This is the upper front housing of a benchtop laboratory titrator. It carries keypad and display and covers the electronics. Datum: the face's lower front edge, 60 mm above the bench; u runs across, s up the face, which leans back 30°.

- Keypad 150 x 118 mm, centred at s 67, with M3 studs at (±22, 16), (±62, 18), (±62, 62) and (±46, 119). Its foam seal, 147 x 117 mm outside and 3 mm wide, is squeezed to 1 mm. A 12-way plug passes at (44, 28).
- Display 76.9 x 63.9 mm, centred at s 92.3, pressed forward on a gasket. Its holder's screws are at u ±45.5, s 77.3 and 107.3, seated 10.5 mm behind the face.
- Lower housing: a 2.4 mm tongue, 3.2 mm inside the sloping underside. Its rear panel's inner face is 286 mm behind the datum, with screws at u ±45, 117.5 mm above the bench.
- Methanol splashes.
- 1,000 a year.

Most features stand square to the tilted face: stud holes, display opening, seal groove and screw bosses. I therefore draw the moulding in that direction, and these need no slides. The side walls open away from the face by 0.6° each.

Polypropylene stands methanol, and 1,000 a year carries an injection mould. Walls are 3 mm. Around the 74 x 58 mm display opening a 2.2 mm lip takes the gasket's thrust, so the keypad in front is not pushed. Along the top edge the seal's groove runs over this lip and leaves 1.2 mm, with an overhang of 2.05 mm. Even if the gasket pressed with 0.1 MPa, the bending stress there would be 0.1 x 2.05² / 2 / (1.2² / 6) = 0.88 MPa, which polypropylene bears easily. A rim behind it locates the display with 0.3 mm play a side.

The seal lies in a groove 1 mm deep, which sets its squeeze when the keypad is pulled down. Three ribs behind the chin form a slot for the tongue, with lead-ins to guide it. That holds the front edge, so two rear screws are enough. Their holes run level, 30° off the draw, and are drilled after moulding.

CAD program (CadQuery, mm):

```python
"""Control shell."""

from math import cos, radians, sin, tan
import cadquery as cq

LEAN = 30  # the front faces lean back from upright
NOSE = (0, 60)
CHIN_DRAFT = 2
DRAFT = 0.6  # of the tall walls
SEAM_Y = 15.5  # this shell's chin ends and the lower housing's begins
SEAM_LEAN = 3
SKIRT_Z = 25  # lower edge of the shells
EDGE_R = 1
GAP = 0.2  # between mouldings
RIB = 1.6
BOSS_D = 6.6
PILOT_D = 2.4
CONTROL_W = 152
CONTROL_DEPTH = 296
WALL = 3
FACE_L = 137.5
ROOF_SLOPE = 26
DECK_Z, BAND_Z = 125, 112  # the flat top behind the head, and the lower edge of its side walls
HEAD_DEPTH = 120  # the tilted head, square to its face
CHANNEL_W, CHANNEL_DEEP = 51, 2.5  # runs down the roof
PRY_U, PRY_W, PRY_DEEP = 21, 8, 2.5  # two slots in the chin
TONGUE_T = 2.4
CHIN_RIB_L, CHIN_RIB_LEAD = 15, (4, 2.5)  # the ribs that guide it, and their lead-in's length and rise
SIDE_RIBS, GUSSET_L, CHIN_RIBS = (35, 70, 105), 40, (-55, 0, 55)
LUG_X, LUG_Z, LUG_W, LUG_HOLE_L = (-45, 45), 117.5, 5.6, 8  # screw lugs under the deck
PLATE_S = 67
DISPLAY_W = 76.9
DISPLAY_H = 63.9
DISPLAY_S = 92.3
LIP_T, OPENING, OPENING_S = 2.2, (74, 58), 93.5  # the shell's lip, which takes the thrust of the display's gasket
NEST_PLAY, NEST_DEPTH = 0.3, 7  # the rim that locates the display
BOSS_DEPTH = 10.5  # from the face to the display frame's seat
FRAME_HOLES = [(u, DISPLAY_S + s) for u in (-45.5, 45.5) for s in (-15, 15)]
STUDS = [(side * u, s) for side in (-1, 1) for u, s in ((22, 16), (62, 18), (62, 62), (46, 119))]
STUD_HOLE = 3.6
FRONT_SEAL = (147, 117)
FRONT_SEAL_W = 3
FRONT_SEAL_SET = 1
KEY_PLUG_AT = (44, 28)
KEY_PLUG_HOLE = (36, 10)
CHASSIS_T = 2
PANEL_Y = 288
SLOPE = tan(radians(DRAFT))
APEX = (FACE_L * sin(radians(LEAN)), NOSE[1] + FACE_L * cos(radians(LEAN)))
# the control shell is drawn square to its face; in this plane x runs level to the rear and y upright
SHELL_SIDE = cq.Plane(
    origin=(0, -NOSE[1] * cos(radians(LEAN)), -NOSE[1] * sin(radians(LEAN))),
    xDir=(0, sin(radians(LEAN)), -cos(radians(LEAN))),
    normal=(1, 0, 0),
)


def line(point, angle, inset=0):
    a = radians(angle)
    return point[0] - inset * sin(a), point[1] + inset * cos(a), a


def level(z):
    return line((0, z), 0)


def plumb(y, z=0, lean=0):
    return line((y, z), 90 + lean)


def face(inset=0):
    return line(NOSE, 270 - LEAN, inset)


def chin(inset=0):
    return line(NOSE, -LEAN - CHIN_DRAFT, inset)


def roof(inset=0):
    return line(APEX, 180 - ROOF_SLOPE, inset)


def head_back(inset=0):
    return line(NOSE, 90 - LEAN, inset - HEAD_DEPTH)


def corner(a, b):
    t = ((b[0] - a[0]) * sin(b[2]) - (b[1] - a[1]) * cos(b[2])) / sin(b[2] - a[2])
    return a[0] + t * cos(a[2]), a[1] + t * sin(a[2])


def seam(shift=0):
    return plumb(SEAM_Y + shift, corner(chin(), plumb(SEAM_Y))[1], SEAM_LEAN)


def bounded(*lines):
    """A closed side profile whose sides lie on the lines, taken in turn."""
    points = [corner(a, b) for a, b in zip(lines, (*lines[1:], lines[0]))]
    return cq.Workplane(SHELL_SIDE).polyline(points).close()


def both_sides(plane, half):
    """A closed profile that is the same left and right, from its right half."""
    return cq.Workplane(plane).polyline([*half, *[(-x, y) for x, y in reversed(half)]]).close()


def drafted(d, start, end):
    """A pin or boss along z, d across at its free end and wider by the draft at its root."""
    points = [(0, start), (d / 2 + abs(end - start) * SLOPE, start), (d / 2, end), (0, end)]
    return cq.Workplane("XZ").polyline(points).close().revolve(360, (0, 0, 0), (0, 1, 0))


def rounded_block(at, size, r, depth, z=0, taper=0):
    """A block with rounded corners, from z down."""
    profile = cq.Sketch().rect(*size).vertices().fillet(r)
    return cq.Workplane("XY", origin=(*at, z)).placeSketch(profile).extrude(-depth, taper=taper)


def head_taper(inset):
    """The room between the control shell's side walls, which open away from the face."""
    return both_sides("XZ", [(CONTROL_W / 2 - inset - 20 * SLOPE, 20), (CONTROL_W / 2 - inset + 340 * SLOPE, -340)])


def roof_channel(inset):
    """The channel's cross-section at the apex; with an inset, its bulge inside the roof."""
    half, deep = CHANNEL_W / 2 + inset * tan(radians(22.5)), CHANNEL_DEEP + inset
    tilt = radians(LEAN - ROOF_SLOPE)
    plane = cq.Plane(origin=(0, FACE_L, 0), xDir=(1, 0, 0), normal=(0, -sin(tilt), cos(tilt)))
    return both_sides(plane, [(half, -deep), (half + deep + 2, 2)])


def control_body(inset):
    """The head and deck as a solid; with the wall as inset, the room inside."""
    if inset:
        under = (seam(), level(-20), plumb(CONTROL_DEPTH + 20))
    else:
        under = (level(SKIRT_Z), head_back(), level(BAND_Z), plumb(CONTROL_DEPTH))
    channel = (
        roof_channel(inset)
        .extrude(140, both=True)
        .intersect(bounded(level(DECK_Z - inset), plumb(250), level(250), plumb(0)).extrude(CONTROL_W, both=True))
    )
    body = (
        bounded(chin(inset), *under, level(DECK_Z - inset), roof(inset), face(inset))
        .extrude(CONTROL_W, both=True)
        .intersect(head_taper(inset).extrude(300, both=True))
    )
    if not inset:
        # the long edges of the face, roof and deck
        body = (
            body.faces("<X or >X")
            .edges()
            .filter(lambda e: SHELL_SIDE.toLocalCoords(e.Center()).y > DECK_Z - 1 or e.Center().z > -1)
            .fillet(EDGE_R)
        )
    return body.cut(channel)


shell = control_body(0).cut(control_body(WALL))

boss = drafted(BOSS_D, -WALL + 0.5, -BOSS_DEPTH)
for u, s in FRAME_HOLES:
    shell = shell.union(boss.translate((u, s, 0)))

nest_w, nest_h = DISPLAY_W + 2 * NEST_PLAY, DISPLAY_H + 2 * NEST_PLAY
shell = shell.union(
    rounded_block(
        (0, DISPLAY_S), (nest_w + 2 * RIB, nest_h + 2 * RIB), RIB + 0.5, NEST_DEPTH - WALL + 0.5, z=-WALL + 0.5, taper=1
    )
)
shell = shell.cut(rounded_block((0, DISPLAY_S), (nest_w, nest_h), 0.5, NEST_DEPTH, z=-LIP_T, taper=-3))

for side in (-1, 1):  # gussets between face and side walls
    for s in SIDE_RIBS:
        gusset = (
            cq.Workplane("XY", origin=(side * (CONTROL_W / 2 - 4.5), s, -WALL + 0.5))
            .rect(6, RIB + 0.3)
            .workplane(offset=WALL - 0.5 - GUSSET_L)
            .center(side * 2, 0)
            .rect(2, RIB - 0.6)
            .loft(ruled=True)
        )
        shell = shell.union(gusset)

# with the chin they form a slot for the plinth's tongue
low, (lead, rise) = WALL + TONGUE_T + 2 * GAP, CHIN_RIB_LEAD
rows = (
    (0.5 - WALL, RIB / 2, low - 0.4, low + 8),
    (-CHIN_RIB_L, RIB / 2 - 0.2, low - 0.2, low + rise + 2),
    (-CHIN_RIB_L - lead, RIB / 2 - 0.26, low - 0.2 + rise, low + rise + 1),
)
sections = [
    cq.Wire.makePolygon([(half, near, z), (half, far, z), (-half, far, z), (-half, near, z)], close=True)
    for z, half, near, far in rows
]
chin_rib = cq.Workplane(obj=cq.Solid.makeLoft(sections, True))
for u in CHIN_RIBS:
    shell = shell.union(chin_rib.translate((u, 0, 0)))

lug_rear = PANEL_Y - CHASSIS_T
lug_under = LUG_Z - LUG_W / 2
lug_deep = SHELL_SIDE.toWorldCoords((lug_rear, lug_under, 0)).z
lug = (
    bounded(
        level(lug_under), plumb(lug_rear), level(DECK_Z - 1), line((lug_rear - 9, lug_under), 180 - ROOF_SLOPE)
    )
    .extrude(LUG_W, both=True)
    .intersect(
        both_sides("XZ", [(LUG_W / 2 + up * SLOPE, lug_deep + up) for up in (-5, 50)]).extrude(300, both=True)
    )
)
for x in LUG_X:
    shell = shell.union(lug.translate((x, 0, 0)))

shell = (
    shell.cut(rounded_block((0, OPENING_S), OPENING, 1, WALL))
    .cut(rounded_block(KEY_PLUG_AT, KEY_PLUG_HOLE, 1, WALL))
    .cut(cq.Workplane("XY").pushPoints(STUDS).circle(STUD_HOLE / 2).extrude(-WALL))
)

# the front seal's groove, with play to each side
w, h = FRONT_SEAL
groove = rounded_block((0, PLATE_S), (w + 2 * GAP, h + 2 * GAP), FRONT_SEAL_W + 1 + GAP, FRONT_SEAL_SET).cut(
    rounded_block(
        (0, PLATE_S),
        (w - 2 * (FRONT_SEAL_W + GAP), h - 2 * (FRONT_SEAL_W + GAP)),
        1 - GAP,
        FRONT_SEAL_SET,
    )
)
shell = shell.cut(groove)

pilot = drafted(PILOT_D - 0.2, -BOSS_DEPTH, 0)
for u, s in FRAME_HOLES:
    shell = shell.cut(pilot.translate((u, s, 0)))

pry_slot = bounded(chin(-1), seam(1), chin(WALL + 0.5), seam(-PRY_DEEP)).extrude(PRY_W / 2, both=True)
for u in (-PRY_U, PRY_U):
    shell = shell.cut(pry_slot.translate((u, 0, 0)))

for x in LUG_X:
    lug_end = cq.Plane(
        origin=SHELL_SIDE.toWorldCoords((lug_rear, LUG_Z, x)),
        xDir=(1, 0, 0),
        normal=(0, -sin(radians(LEAN)), cos(radians(LEAN))),
    )
    shell = shell.cut(cq.Workplane(lug_end).circle(PILOT_D / 2).extrude(LUG_HOLE_L))

result = shell
```
